Close one end of a 60-litre hydraulic oil tank. The tank's body is a U of 3 mm sheet, 364 mm wide inside and 308 mm high from its underside, with inner bends of 6 mm; a flat rim lies across the top. Through this end passes a threaded boss, 46 mm in diameter and 34 mm long, which carries a suction strainer of 54 mm inside the tank. The strainer should draw low but stay about 10 mm off the floor, and the pump lies to the left as one faces the plate from inside the tank. Oil stands at most 0.3 m deep, and the tank is shaken on tow. Yearly need: 20.

The oil's pressure is tiny, about 900 × 9.8 × 0.3 = 2.6 kPa, so tight welds matter more than strength. I take 3 mm mild steel S235, the thickness of the body, so that both sides of the seam heat alike.

The outline is laser cut to the inside of the U: 364 mm wide, up to the rim, with lower corners of 6 mm that follow the bends. The plate can therefore stand a little inside the body's edge and be welded in the corner.

The boss sits 40 mm above the tank's underside. With 3 mm of floor and a strainer radius of 27 mm, that leaves 10 mm for sludge and water. It lies 105 mm left of the middle, towards the pump. Its hole is 46.2 mm, enough for the boss to slip in before welding.

CAD program (FreeCAD, mm):

```python
"""Tank end."""

import FreeCAD as App
import Part
from FreeCAD import Vector
from math import hypot

TANK = (560, 370, 308)
TANK_T = 3
TANK_BEND = 6
TANK_PORT = (-105, 40)
TANK_BOSS = (46, 34)


def corners(solid, places):
    """The solid's upright edges at these places."""
    return [e for e in solid.Edges
            if any(hypot(e.CenterOfMass.x - x, e.CenterOfMass.y - y) < 0.01 for x, y in places)]


TANK_INNER = TANK[1] / 2 - TANK_T
TANK_LINE = [(-TANK_INNER, TANK[2]), (-TANK_INNER, TANK_T), (TANK_INNER, TANK_T), (TANK_INNER, TANK[2])]
port = TANK_PORT

outline = Part.makePolygon([Vector(x, y, 0) for x, y in TANK_LINE + TANK_LINE[:1]])
end = Part.Face(outline).extrude(Vector(0, 0, TANK_T))
end = end.makeFillet(TANK_BEND, corners(end, TANK_LINE[1:3]))
end = end.cut(Part.makeCylinder((TANK_BOSS[0] + 0.2) / 2, TANK_T + 2, Vector(*port, -1)))

result = end
Part.show(result)
```
